- This part closes the top and tail of a robot's body and carries its lid. Datum: rear shaft's middle, X forward, Y left, Z up, mm.
- It is joined to two side walls, outer faces at Y ±113, whose edges end at X −43 and Z 38; to a floor with its top at Z −38, starting at X 0; and to a nose skin starting at X 480.
- The walls' lower edges rise 20° toward the tail from X −7.5.
- Lid: X −35 to 480, on a foam seal. M4 screws at Y ±99 for X −25, 128, 228, 345 and 470, and at Y 0 for X −25 and 470.
- From above must pass: an electronics plate, X 243 to 329, Y −85 to 103, and a battery bracket with feet at X 148 to 198, Y ±103. So must three motors that lie across the hull: two drive motors, 68 thick and 208 long with their shafts, which go down at X 290 and 394 and then slide forward, and a flipper motor at X 51 to 111, 225 long, which goes in tilted, shaft first.
- Four M5 screws through the tail, Y ±101.5, Z ±10, pull the shaft's blocks back and hold a carrying strap: 300 N when loaded.
- 100 a year, outdoors.

Top frame and tail are one piece of 3 mm 5052, laser-cut and folded three times, so the corner between them is a bend and not a weld. The strap is held under the screws' heads, so a pull straight back goes through the screws into the blocks, which are bolted to the walls, and not into the tail's welds. The strap's 300 N makes only 75 N per screw, in 5.5 mm holes.

The opening runs from X −15 to 460 and is 210 mm wide, so the bracket's feet pass with 2 mm to spare on each side, and the drive motors with 1 mm at each end. That leaves side strips of only 8 mm, too narrow for M4 nuts. Six round lobes of 9 mm radius carry the screws at X 128, 228 and 345. They stand between the things that go in: the electronics plate clears its neighbouring lobes by 6 and 7 mm.

The twelve lid holes are 5.4 mm, for pressed-in nuts. Under the tail the sheet follows the 20° ramp and ends in a tongue, 12 mm long and 208 wide, that lies on the floor and locates the deck for welding.

The model, in build123d:

```python
"""Hull deck. The top frame and the tail, folded from one blank."""

from math import radians, tan
from build123d import *

WHEELBASE = 508
LEFT, RIGHT = 1, -1
SIDES = (LEFT, RIGHT)
SHEET, SHEET_BEND = 3, 3  # 5052 sheet and its inner bend radius
HULL_Y, HULL_Z = 113, 41  # half width, half depth
WALL_Y, FLOOR_Z, DECK_Z = HULL_Y - SHEET, SHEET - HULL_Z, HULL_Z - SHEET  # the inside faces
DECK_END = 480
NOSE_X = 497
NOSE_R = (HULL_Z - FLOOR_Z) / 2
TAIL_X, RAMP_X, RAMP_ANGLE = -46, -8, 20
LAP, LAP_Y = 12, 104  # tongues of nose and tail that lie on the floor
OPENING_X, OPENING_Y, LOBE_R = (-15, 460), 105, 9  # in the deck
LID_SCREW_Y = 99
LID_SCREW_X = (-25, 128, 228, 345, 470)
LID_SCREWS = [(x, y) for x in LID_SCREW_X for y in (LID_SCREW_Y, -LID_SCREW_Y)] + [(LID_SCREW_X[0], 0), (LID_SCREW_X[-1], 0)]
CLEAR = {3: 3.4, 4: 4.5, 5: 5.5}  # clearance holes
CLINCH_HOLE = {3: 4.2, 4: 5.4}
BLOCK_T = 17
TENSION_Z, TENSION_Y = 10, WALL_Y - BLOCK_T / 2


def hull_profile(inset):
    """The side view of the skin that runs round nose, deck and tail; inset = SHEET is its inside."""
    low, high, back = FLOOR_Z + inset, HULL_Z - inset, TAIL_X + inset
    ramp = RAMP_X + inset * tan(radians(RAMP_ANGLE / 2))
    with BuildSketch() as profile:
        with BuildLine():
            FilletPolyline((NOSE_X, low), (ramp, low), (back, low + (ramp - back) * tan(radians(RAMP_ANGLE))), (back, high), (NOSE_X, high), radius=SHEET_BEND + SHEET - inset)
            ThreePointArc((NOSE_X, high), (NOSE_X + NOSE_R - inset, (low + high) / 2), (NOSE_X, low))
        make_face()
    return profile.sketch


def deck_opening():
    """The opening under the lid, with a lobe for each screw along its sides."""
    with BuildSketch() as opening:
        with Locations((sum(OPENING_X) / 2, 0)):
            Rectangle(OPENING_X[1] - OPENING_X[0], 2 * OPENING_Y)
        with Locations(*[(x, side * (LID_SCREW_Y + LOBE_R)) for x in LID_SCREW_X[1:-1] for side in SIDES]):
            SlotCenterToCenter(2 * LOBE_R, 2 * LOBE_R, rotation=90, mode=Mode.SUBTRACT)
        fillet([v for v in opening.vertices() if abs(v.Y) > OPENING_Y - 0.1], 5)
    return opening.sketch


with BuildPart() as deck:
    with BuildSketch(Plane.XZ):
        add(hull_profile(0))
        add(hull_profile(SHEET), mode=Mode.SUBTRACT)
        Rectangle(2 * WHEELBASE, 2 * HULL_Z, align=(Align.MIN, Align.MAX), mode=Mode.SUBTRACT)
        with Locations((DECK_END, 0)):
            Rectangle(WHEELBASE, 3 * HULL_Z, align=(Align.MIN, Align.CENTER), mode=Mode.SUBTRACT)
    extrude(amount=HULL_Y, both=True)
    with Locations((0, 0, FLOOR_Z)):
        Box(LAP, 2 * LAP_Y, SHEET, align=(Align.MIN, Align.CENTER, Align.MIN))
    with BuildSketch(Plane.XY.offset(DECK_Z)):
        add(deck_opening())
        with Locations(*LID_SCREWS):
            Circle(CLINCH_HOLE[4] / 2)
    extrude(amount=SHEET, mode=Mode.SUBTRACT)
    with BuildSketch(Plane.YZ.offset(TAIL_X)):
        with GridLocations(2 * TENSION_Y, 2 * TENSION_Z, 2, 2):
            Circle(CLEAR[5] / 2)
    extrude(amount=SHEET, mode=Mode.SUBTRACT)

result = deck.part
```
